- A 12 kg wire feeder, 240 mm wide and 245 mm high, stands on a sheet deck in a welding cart. This part steadies its back.
- Datum: the deck's surface, at the feeder's rear face, in the middle of its width.
- The feeder has two M6 threads in that face, 200 mm up and 160 mm apart.
- The deck has two M4 threads 28 mm behind the face, also 160 mm apart. They are driven from above.
- Free depth behind the feeder is about 50 mm.
- When the cart hits a cable cover, the feeder pushes or pulls with 0.5 g at half its height: 59 N at 122 mm.
- 300 a year, indoors.

About the deck the jolt makes 59 x 122 = 7,200 N mm, or 36 N at the upper screws. A folded sheet can take that in one piece. I choose 1.9 mm DC01, laser cut and bent.

An upright as large as the feeder's back stands on a foot 42 mm deep. If the foot's fold took the whole moment, 7,200 / 140 = 51 MPa would act across its 232 mm width. Two side lips, 25 mm deep, stiffen the upright so that it doesn't flap. They start 8 mm above the deck and therefore miss the foot's fold, which leaves all three bends free of each other. Holes are 7 mm for the feeder's M6 screws and 5 mm for the deck's M4, and the foot's screws stay open to a key from above.

The model, in CadQuery:

```python
"""Feeder bracket. Stands on z = 0 behind the feeder, whose back is y = 0."""

import cadquery as cq

SHEET = 1.9
BEND_R = 2
FEEDER_WIDE, FEEDER_HIGH = 240, 245
LIP, FOOT, SCREWS, SCREW_Z = 25, 42, 160, 200
WING_FOLD = SHEET + BEND_R
WING_Z = 8

x = FEEDER_WIDE / 2

# Back and foot
back = (
    cq.Workplane("YZ")
    .workplane(offset=-(x - WING_FOLD))
    .polyline([(0, FEEDER_HIGH), (0, 0), (FOOT, 0), (FOOT, SHEET), (SHEET, SHEET), (SHEET, FEEDER_HIGH)])
    .close()
    .extrude(2 * (x - WING_FOLD))
    .edges(cq.selectors.NearestToPointSelector((0, 0, 0)))
    .fillet(WING_FOLD)
    .edges(cq.selectors.NearestToPointSelector((0, SHEET, SHEET)))
    .fillet(BEND_R)
)

# Back and side wings
inside = (
    cq.Workplane("XY", origin=(0, SHEET, WING_Z))
    .box(2 * (x - SHEET), LIP, FEEDER_HIGH - WING_Z, centered=(True, False, False))
    .edges("|Z and <Y")
    .fillet(BEND_R)
)
wings = (
    cq.Workplane("XY", origin=(0, 0, WING_Z))
    .box(2 * x, LIP, FEEDER_HIGH - WING_Z, centered=(True, False, False))
    .edges("|Z and <Y")
    .fillet(WING_FOLD)
    .cut(inside)
)

# Screw holes in the back and in the foot
back_holes = (
    cq.Workplane("XZ", origin=(0, 0, SCREW_Z))
    .rarray(SCREWS, 1, 2, 1)
    .circle(7 / 2)
    .extrude(-SHEET)
)
foot_holes = (
    cq.Workplane("XY", origin=(0, FOOT - 14, 0))
    .rarray(SCREWS, 1, 2, 1)
    .circle(5 / 2)
    .extrude(SHEET)
)

result = back.union(wings).cut(back_holes).cut(foot_holes)
```
